After a motor change, a robot's arm must be set level by hand so that its encoder can be zeroed. A machined pad with an M5 thread lies 80 mm above the shoulder's axis, and the arm has a 4 mm pin, 31 mm out from that axis and straight under the thread, whose top is 30 mm above the axis when the arm is level. Design the removable gauge that bridges pad and pin: it is screwed in by hand, touched gently from below, and otherwise kept in an M5 hole of a 4 mm lid, where water may drip on it; 30 a year.

The distance from pad to pin is 80 − 30 = 50 mm, and only that length matters. With a lever of 31 mm, an error of 0.05 mm already tilts the arm by 0.09°. So the gauge is turned from 303 bar, and its tip is faced to length with the shoulder against a stop. Stainless steel needs no plating, which would change the length.

The body is 12 mm thick, easy to turn by hand, and its flat shoulder seats on the pad. A relief of 3.8 mm diameter, 1.5 mm long, lies behind the M5 thread so that the shoulder closes fully. The stem is 6 mm long, enough to hold in the 4 mm lid as well.

Below a 45° cone, the last 7 mm is 6 mm in diameter: a flat end slightly larger than the 4 mm pin, so the contact is easy to see.

The model, in CadQuery:

```python
"""Zero gauge. z = 0 is the flat that seats on the pad; z runs down from there to the tip, so the model stands upside down."""

import cadquery as cq

BASE_Z = 80  # the pad, above the shoulder's axis
GAUGE_THREAD = 5
GAUGE_D, GAUGE_TIP, GAUGE_THREAD_L, GAUGE_RELIEF = 12, (6, 10), 6, (3.8, 1.5)
HUB_FLAT_H = 58
ZERO_PIN = (4, 8)
ZERO_PIN_IN = 7
LEAD_IN = 0.5


def turned(*points):
    """The half section through (radius, z) points, revolved about Z."""
    return cq.Workplane("XZ").polyline(points).close().revolve(360, (0, 0, 0), (0, 1, 0))


GAUGE_L = BASE_Z - (HUB_FLAT_H / 2 + ZERO_PIN[1] - ZERO_PIN_IN)  # from a pad down to the zero pin of a level arm

(tip, tip_l), (relief, relief_l), r = GAUGE_TIP, GAUGE_RELIEF, GAUGE_THREAD / 2
gauge = turned(
    (0, -GAUGE_THREAD_L),
    (r - LEAD_IN, -GAUGE_THREAD_L),
    (r, LEAD_IN - GAUGE_THREAD_L),
    (r, -relief_l),
    (relief / 2, -relief_l),
    (relief / 2, 0),
    (GAUGE_D / 2, 0),
    (GAUGE_D / 2, GAUGE_L - tip_l),
    (tip / 2, GAUGE_L - tip_l + (GAUGE_D - tip) / 2),
    (tip / 2, GAUGE_L),
    (0, GAUGE_L),
)

result = gauge
```
